Between a gimbal's roll and pitch motors, this arm carries a camera head that pulls with 10 N in a shock; 150 are needed a year. From the point where the axes cross (x to the pitch motor, y aft, z up), the roll motor's cup lies at y = 28 and the pitch motor's flange at x = 27, both 28 mm across with four M2 threads on an 18 mm circle at 45° and a hollow shaft at the centre, and wires must run hidden from one to the other through two plugs, 6 x 3 x 8 mm. The roll motor's shaft stands 0.8 mm out of its cup, 5.5 mm across, and the pitch motor's own leads leave its flange by a 3 mm hole at y = 10.5, z = 0. As it pitches, the head reaches back 20.4 mm as far as x = 14, then 16 mm as far as 26.4; its end has a notch from x = 22, from -105° to 40° measured from +y toward +z, for a pitch stop, and a fixed finger 6 mm wide, ending 21 mm above the roll axis at y = 23 to 43, must stop roll near 50°.

Wires inside call for a hollow elbow, which powder printing in PA12 makes in one piece; its openings let the loose powder out.

The rear bar fills y = 21 to 28, just behind the sweeping head, and the side bar x = 27 to 32. Both are 22 mm high with 28 mm round hubs. The side bar is the weaker: 10 N at 30 mm twists it with about 300 / (0.29 x 22 x 5²) = 1.9 MPa, so the size serves stiffness and wiring.

The corner swells inward to a box for the two plugs. An 8 mm window above it and another at the pitch hub give access to the wires; rubber blanks 1.1 mm thick then shut both.

A lug on the rear bar reaches 22 mm from the roll axis and meets the finger near 50°; the other way, the bar itself does. A 6 mm tooth in the head's notch stops pitch at -93° and 28°. The motors' screws sit in wells over 2.5 mm floors.

CAD program (build123d, mm):

```python
"""Roll arm. A box-section elbow from the roll motor's cup round to the pitch motor's flange; origin where the axes cross."""

import math
from build123d import *

PRINTED_M2 = 2.4


def polar(r, angle):
    return r * math.cos(math.radians(angle)), r * math.sin(math.radians(angle))


GM_D = 28
GM_HOLES = [polar(9, 45 + 90 * k) for k in range(4)]
GM_LEAD, GM_LEAD_D = 10.5, 3
GM_SEAT = 5.5
HUB_FLOOR = 2.5
SCREW_WELL = 4.6
PILOT_HOLE = GM_SEAT + 0.4
ROLL_BAR, PITCH_ARM, ROLL_ARM_H, ROLL_ARM_WALL = (21, 28), (27, 32), 22, 1.5
ROLL_CORNER, ROLL_BEND, ROLL_WINDOW = (18.5, 16.5), 8, (25, 22.2)  # the elbow's corner is a box that holds two plugs
WINDOW_D = 8
BLANK_T = 1.1
SLEEVE_BORE = GM_D + 0.8
STOP_W = 6
PITCH_NOTCH_X = 22
ROLL_STOP_R = 21


def outline(corners, plane=Plane.XY):
    """A face through corners (x, y) or (x, y, radius)."""
    turn = sum(a[0] * b[1] - b[0] * a[1] for a, b in zip(corners, [*corners[1:], corners[0]]))
    with BuildSketch(plane) as sketch:
        Polygon(*[c[:2] for c in (corners if turn > 0 else corners[::-1])], align=None)
        for x, y, radius in (c for c in corners if len(c) > 2 and c[2]):
            fillet(sketch.vertices().sort_by_distance((x, y, 0))[0], radius)
    return sketch.sketch


(front, back), (inner, outer), (x, y), wall = ROLL_BAR, PITCH_ARM, ROLL_CORNER, ROLL_ARM_WALL
hubs = [(Plane((0, front, 0), z_dir=(0, -1, 0), x_dir=(1, 0, 0)), back - front), (Plane.YZ.offset(outer), outer - inner)]
room = [(12, back - wall), (outer - wall, back - wall, ROLL_BEND - wall), (outer - wall, y + wall), (x + wall, y + wall), (x + wall, front + wall), (12, front + wall)]
with BuildPart() as part:
    extrude(outline([(0, back), (outer, back, ROLL_BEND), (outer, 0), (inner, 0), (inner, y), (x, y), (x, front), (0, front)]), ROLL_ARM_H / 2, both=True)
    fillet([e for side in (0, -1) for e in part.faces().sort_by(Axis.Z)[side].edges() if e.length > ROLL_BEND + 4 and e.center().X + e.center().Y > outer + 5], 1)
    for face, thickness in hubs:
        with BuildSketch(face):
            Circle(GM_D / 2)
        extrude(amount=-thickness)
    with BuildSketch(hubs[0][0]):
        RectangleRounded(ROLL_STOP_R + 1, ROLL_ARM_H, 1.5, align=(Align.MAX, Align.CENTER))
    extrude(amount=-hubs[0][1])  # roll lug
    tooth = [(PITCH_NOTCH_X + 0.6, SLEEVE_BORE / 2), (inner, SLEEVE_BORE / 2), (inner, y), (PITCH_NOTCH_X + 0.6, y)]
    extrude(outline(tooth), STOP_W / 2, both=True)  # pitch stop
    extrude(outline(room), ROLL_ARM_H / 2 - wall, both=True, mode=Mode.SUBTRACT)
    with Locations((0, (front + back) / 2, 0)):
        Box(x, back - front - 2 * wall, 6, align=(Align.MIN, Align.CENTER, Align.CENTER), mode=Mode.SUBTRACT)
    with Locations(((inner + outer) / 2, 0, 0)):
        Box(outer - inner - 2 * BLANK_T, y + 2 * wall, 6, align=(Align.CENTER, Align.MIN, Align.CENTER), mode=Mode.SUBTRACT)
    for face, thickness in hubs:
        with Locations(face):
            with Locations(*GM_HOLES):
                CounterBoreHole(PRINTED_M2 / 2, SCREW_WELL / 2 - 0.1, thickness - HUB_FLOOR, thickness)
            Hole(PILOT_HOLE / 2, thickness)
    with Locations(hubs[1][0]):
        Hole(WINDOW_D / 2, BLANK_T)
    with Locations((*ROLL_WINDOW, ROLL_ARM_H / 2)):
        Hole(WINDOW_D / 2, 2 * wall)
    with Locations(Plane((inner + 2, GM_LEAD, 0), z_dir=(1, 0, 0))):
        Hole(GM_LEAD_D / 2, 2)

result = part.part
```
